Hidden behind the front of a switch's lid, this piece hooks the shut lid to one side wall of the base and holds 235 N outwards when someone pulls the handle with the fuses in. Dimensions run across from the centreline, up from the fuses' middle and out from the mounting plate: the wall is 87.3 to 92 mm across and 69 mm high, with a slot 84.5 to 109.7 mm up and 51.8 to 63.2 mm out, and a terminal cover beside it reaches 79.3 mm across. A thumb slide moves the piece 4 mm inwards by two 6 mm studs at 64 and 75 mm, 91.3 mm up, ending 101.5 mm out and bored for 2.9 mm screws; the lid's back face, 107.5 mm out, has detent notches at 40 and 36 mm, and shutting the lid while locked must do no harm.

The bolt needs a strong hook and a small spring, and PA6-GF30 V0 gives both in one simple moulding.

A plate 3.5 mm thick takes the two studs and screws. From its outer end a leg reaches down inside the wall. Between wall and terminal cover there is 8 mm, of which the travel takes 4, so the leg is about 3 mm thick. Above the wall's rim there is more room, and two gussets of 1.8 mm stiffen it.

The nose stands 3.9 mm out from the leg. Its flat face holds about 2.9 mm deep in the slot, and 4 mm of travel clears it. The underside is a ramp, so a lid shut while locked pushes the bolt back instead of breaking it.

A leaf 2 mm thick and 4 mm wide runs inwards to a tooth that clicks into the lid's notches. I estimate 45 to 68 MPa in the hook, to be confirmed by a pull test.

CAD program (build123d, mm):

```python
"""Lock bolt. Its nose enters the slot in the base's side wall; if the lid is shut locked, its ramp pushes the slide back"""

from build123d import *

WALL = 2.5
DRAFT = 0.5
CUT, KEEP = Mode.SUBTRACT, Mode.INTERSECT
BASE_X = 92
BASE_Z = 69
RIB = 2
LID_Z = (74.5, 110)
FRAME_Z = LID_Z[1] - WALL
TOOTH_H, DETENT = 1.3, 0.5  # of the detent tooth
STUD_X = (64, 75)
STUD_Y = 91.3
LOCK_HOLE = 3.2
LOCK_X, LOCK_Y, LOCK_Z, LOCK_NOSE_Z = (58, 86.3), (86.3, 96.3), (98, 101.5), (56, 63)
GUSSET_T, GUSSET_X, LOCK_PIP_X, LOCK_LEAF_T, NOSE_X, NOSE_LEAD = 1.8, (77.5, 83.6), 40, 2, 90.6, (0.5, 0.4)


def span(us, vs, mode=Mode.ADD, r=0):
    """A rectangle over two spans, with corners of radius r."""
    size = abs(us[1] - us[0]), abs(vs[1] - vs[0])
    with Locations((sum(us) / 2, sum(vs) / 2)):
        return RectangleRounded(*size, r, mode=mode) if r else Rectangle(*size, mode=mode)


def about(middle, width):
    return middle - width / 2, middle + width / 2


def wider(pair, by):
    return pair[0] - by, pair[1] + by


def pad(xs, ys, zs, mode=Mode.ADD, draft=DRAFT):
    """A block that narrows from the first Z to the second."""
    root = Plane.XY.offset(zs[0])
    with BuildSketch(root) as plan:
        span(xs, ys)
    body = extrude(plan.sketch, abs(zs[1] - zs[0]), taper=draft, mode=Mode.PRIVATE)
    return add(body if zs[1] > zs[0] else body.mirror(root), mode=mode)


def block(xs, ys, zs, mode=Mode.ADD):
    return pad(xs, ys, zs, mode, 0)


def pins(places, d, zs, mode=Mode.ADD, draft=DRAFT):
    """Round bosses or holes that narrow from the first Z to the second."""
    with BuildSketch(Plane.XY.offset(zs[0])) as plan:
        with Locations(*places):
            Circle(d / 2)
    return extrude(plan.sketch, zs[1] - zs[0], taper=draft, mode=mode)


def teeth(plane, tips, length, mode=Mode.ADD):
    """Detent teeth, or their notches, with flanks at 45 degrees."""
    with BuildSketch(plane) as section:
        with Locations(*[(u, z - TOOTH_H) for u, z in tips]):
            RectangleRounded(2, 2, 0.3, rotation=45)
    return extrude(section.sketch, length / 2, both=True, mode=mode)


STUDS = [(x, STUD_Y) for x in STUD_X]

with BuildPart() as bolt:
    top, (low, high), x = FRAME_Z - 0.2, LOCK_NOSE_Z, LOCK_X[1]
    with BuildSketch(Plane.XZ.offset(-LOCK_Y[1])):
        tip = high - NOSE_LEAD[1]
        Polygon((GUSSET_X[0], LOCK_Z[1]), (GUSSET_X[0] + 2, BASE_Z + 6), (GUSSET_X[1], BASE_Z + 0.5), (GUSSET_X[1] + 0.2, low),
                (x, low), (NOSE_X, tip - 1), (NOSE_X, tip), (NOSE_X - NOSE_LEAD[0], high), (x + 0.4, high), (x, LOCK_Z[1]), align=None)
    extrude(amount=LOCK_Y[1] - LOCK_Y[0])
    pad((0, BASE_X), LOCK_Y, (LOCK_Z[1], low), KEEP)
    inside = wider(LOCK_Y, -GUSSET_T)
    pad((0, GUSSET_X[1]), inside, (BASE_Z, LOCK_Z[0]), CUT)
    block(LOCK_X, LOCK_Y, LOCK_Z)
    # A rim that slides behind the lid's front
    pad(LOCK_X, LOCK_Y, (LOCK_Z[1], top))
    pad(wider(LOCK_X, -WALL), inside, (top, LOCK_Z[1]), CUT)
    pins(STUDS, LOCK_HOLE, LOCK_Z, CUT, 0)
    # Detent leaf, and its tooth, which stands 0.7 above it
    block((LOCK_PIP_X - RIB, LOCK_X[0] + 1), about(STUD_Y, 4), (top - LOCK_LEAF_T, top))
    teeth(Plane.XZ.offset(-STUD_Y), [(LOCK_PIP_X, FRAME_Z + DETENT)], 3.5)
    block((0, LOCK_X[0] - 1), LOCK_Y, (LOCK_Z[1], top - LOCK_LEAF_T), CUT)

result = bolt.part
```
